We need a hand lever for the screws of a laboratory clamp; 20,000 a year.

Each turns an ISO 4017 M8 × 80 screw, head 13 mm across flats and 5.3 mm high, and stays on it for life. Datum is the lever's end face towards the clamp, square to the screw. The head's bearing face lies 39.5 mm behind it; 40.5 mm of screw stands out in front.

At one station it passes over a collar 22 mm across and 11.5 mm long, and may land on a 31 mm round shoulder. At the other it may land on a flat face reaching 55 mm from the axis; leave at least 25 mm there for fingers.

It passes 4 N m both ways under 100 N of hand force, and sweeps at most 65 mm from the axis. Wiped with water and ethanol, 5 to 40 °C.

Moulding the lever round the screw's head makes the joint permanent without another part, and 20,000 a year pays for the mould. PA6-GF30 is strong enough: at 4 N m the head's flats press on it with about 27 MPa at their corners. A boss encloses the head, with a rib behind each of its six corners, and the mould seals on the bearing face, clear of the thread.

The hub is 30 mm across at its mouth. Its 24 mm bore leaves about 1 mm all round the collar. One tapered blade reaches 55 mm from the axis; gripped at 45 mm it needs 89 N. Its underside starts about 30 mm behind the end face and rises outward, which gives the fingers their room.

Five pockets between cross ribs keep the blade's walls near 2.5 mm. They open towards the clamp, along the mould's pull, so no slides are needed.

CAD program (build123d, mm):

```python
"""Lever."""

from math import asin, atan2, cos, hypot, radians, sin, tan
from build123d import *

THREAD = 8
TIP_CHAMFER = 0.6
SCREW_LENGTH, HEAD_FLATS, HEAD_HEIGHT = 80, 13, 5.3
MOULD_DRAFT, CORE_DRAFT, LEVER_EDGE, CORE_EDGE, LEVER_WALL, RIB = 1, 0.7, 0.8, 0.6, 2.5, 2
HUB_D, HUB_BORE, MOUTH_EDGE = 30, 24, 0.4
BLADE_LENGTH, BLADE_TIP, BLADE_RISE = 55, 6.5, 14.5  # the rise in degrees
BLADE_ROOT_Z, KNEE_X, KNEE_Z, KNEE_ROUND, TIP_Z = 26, 15.5, 52.5, 10, 50.5
STRIP_FROM, STRIP_TO, STRIP_WIDTH, STRIP_HEIGHT = 1, 49, 3.5, 1.2
POCKETS, POCKET_PITCH, POCKET_START, POCKET_END = 5, 7, 16, 52
BOSS_D, BOSS_FLOOR, HUB_RIBS, HUB_RIB = 19, 4, 6, 2.6  # round the screw's head inside the hub, with a rib behind each corner
SHUT_OFF_D = 11  # the mould seals on the head's bearing face, clear of the thread
SCREW_REACH = 40.5  # from the mouth of the hub to the screw's tip
HEAD_Z = SCREW_LENGTH - SCREW_REACH
KNEE_PLANE, KNEE_D = Plane.XY.offset(KNEE_Z), HUB_D + 2 * KNEE_Z * tan(radians(MOULD_DRAFT))
FAR = 100  # beyond any piece


def teardrop(d, length, tip):
    """A circle about the origin, drawn out along x to a blunt tip."""
    lean = asin(d / 2 / hypot(length, tip / 2)) - atan2(tip / 2, length)
    x, y = d / 2 * sin(lean), d / 2 * cos(lean)
    with BuildSketch() as outline:
        with BuildLine():
            Polyline((x, -y), (length, -tip / 2), (length, tip / 2), (x, y))
            ThreePointArc((x, y), (-d / 2, 0), (x, -y))
        make_face()
    return outline.sketch


def under_back(lift=0):
    """All that lies under the lever's kinked outer face, with that face raised by lift."""
    rise, fall = tan(radians(BLADE_RISE)), (KNEE_Z - TIP_Z) / (BLADE_LENGTH - KNEE_X)
    with BuildPart() as room:
        with BuildSketch(Plane.XZ) as side:
            with Locations((KNEE_X, KNEE_Z + lift)):
                Polygon((-FAR, -2 * FAR), (FAR, -2 * FAR), (FAR, -FAR * fall), (0, 0), (-FAR, -FAR * rise), align=None)
            fillet(side.vertices().sort_by(Axis.Y)[-1], KNEE_ROUND + lift)
        extrude(amount=FAR, both=True)
    return room.part


def make_screw():
    with BuildPart() as screw:
        with BuildSketch():
            RegularPolygon(HEAD_FLATS / 2, 6, major_radius=False)
        extrude(amount=HEAD_HEIGHT)
        with BuildSketch():
            Circle(THREAD / 2)
        extrude(amount=-SCREW_LENGTH)
        chamfer(screw.edges().sort_by(Axis.Z)[0], TIP_CHAMFER)
    return screw.part


def top_rim(part):
    """The edges round the faces that look up."""
    tops = part.faces().filter_by(lambda f: f.normal_at().Z > 0.9)
    return [e for e in tops.edges() if sum(e in f.edges() for f in tops) == 1]


def blade_pockets():
    """The pockets between the cross ribs in the blade's inner face."""
    blade, ceiling = teardrop(KNEE_D, BLADE_LENGTH, BLADE_TIP), under_back(-LEVER_WALL)
    with BuildPart() as pockets:
        with BuildSketch(Plane.XY.offset(BLADE_ROOT_Z)):
            add(blade)
            offset(amount=-LEVER_WALL)
            split(bisect_by=Plane.YZ.offset(POCKET_END), keep=Keep.BOTTOM)
            split(bisect_by=Plane.YZ.offset(POCKET_START / 2))
        extrude(amount=KNEE_Z - BLADE_ROOT_Z, taper=CORE_DRAFT)
        with BuildSketch(KNEE_PLANE):
            Circle(POCKET_START)
            with Locations([(POCKET_END + RIB / 2 - k * POCKET_PITCH, 0) for k in range(1, POCKETS)]):
                Rectangle(RIB, HUB_D)
        extrude(amount=-KNEE_Z, taper=CORE_DRAFT, mode=Mode.SUBTRACT)
        fillet(pockets.edges().filter_by(lambda e: abs((e % 0.5).Z) > 0.9), LEVER_EDGE)
        add(ceiling, mode=Mode.INTERSECT)
        fillet(top_rim(pockets), CORE_EDGE)
    return pockets.part


def hub_hollow():
    """The bore that passes over the collar, round the ribbed boss that holds the screw's head."""
    ceiling, lean = under_back(-LEVER_WALL), tan(radians(2 * MOULD_DRAFT))
    boss_z = HEAD_Z - BOSS_FLOOR
    with BuildPart() as hollow:
        with BuildSketch():
            Circle(HUB_BORE / 2)
        extrude(amount=KNEE_Z, taper=CORE_DRAFT)
        add(ceiling, mode=Mode.INTERSECT)
        with BuildSketch(Plane.XZ):
            Polygon((0, HEAD_Z), (SHUT_OFF_D / 2, HEAD_Z), (SHUT_OFF_D / 2 + BOSS_FLOOR * lean, boss_z),
                    (BOSS_D / 2, boss_z), (BOSS_D / 2 + (KNEE_Z - boss_z) * lean, KNEE_Z), (0, KNEE_Z), align=None)
        revolve(axis=Axis.Z, mode=Mode.SUBTRACT)
        fillet(hollow.faces().sort_by(Axis.Z)[-1].edges(), CORE_EDGE)
        with BuildSketch(KNEE_PLANE):
            with PolarLocations(HUB_BORE / 2, HUB_RIBS):
                Rectangle(HUB_D - HUB_BORE, HUB_RIB)
        extrude(amount=boss_z + CORE_EDGE - KNEE_Z, taper=CORE_DRAFT, mode=Mode.SUBTRACT)
    return hollow.part


blade, back, strip_top = teardrop(KNEE_D, BLADE_LENGTH, BLADE_TIP), under_back(), under_back(STRIP_HEIGHT)
hollows = [blade_pockets(), hub_hollow(), Pos(0, 0, HEAD_Z) * make_screw()]
with BuildPart() as strip:
    with BuildSketch(Plane.XY.offset(HEAD_Z + HEAD_HEIGHT)):
        with Locations(((STRIP_FROM + STRIP_TO) / 2, 0)):
            RectangleRounded(STRIP_TO - STRIP_FROM, STRIP_WIDTH, LEVER_EDGE)
    extrude(amount=KNEE_Z + 2 * STRIP_HEIGHT - HEAD_Z - HEAD_HEIGHT, taper=MOULD_DRAFT)
    add(strip_top, mode=Mode.INTERSECT)
with BuildPart() as lever:
    with BuildSketch(KNEE_PLANE):
        add(blade)
    extrude(amount=-KNEE_Z, taper=MOULD_DRAFT)
    split(bisect_by=Plane.XY.offset(BLADE_ROOT_Z).rotated((0, -BLADE_RISE, 0)))
    with BuildSketch(KNEE_PLANE):
        Circle(KNEE_D / 2)
    extrude(amount=-KNEE_Z, taper=MOULD_DRAFT)
    add(back, mode=Mode.INTERSECT)
    fillet(top_rim(lever), LEVER_EDGE)
    fillet(lever.edges().group_by(Axis.Z)[0], MOUTH_EDGE)
    add(strip.part)
    for hollow in hollows:
        add(hollow, mode=Mode.SUBTRACT)

result = lever.part
```
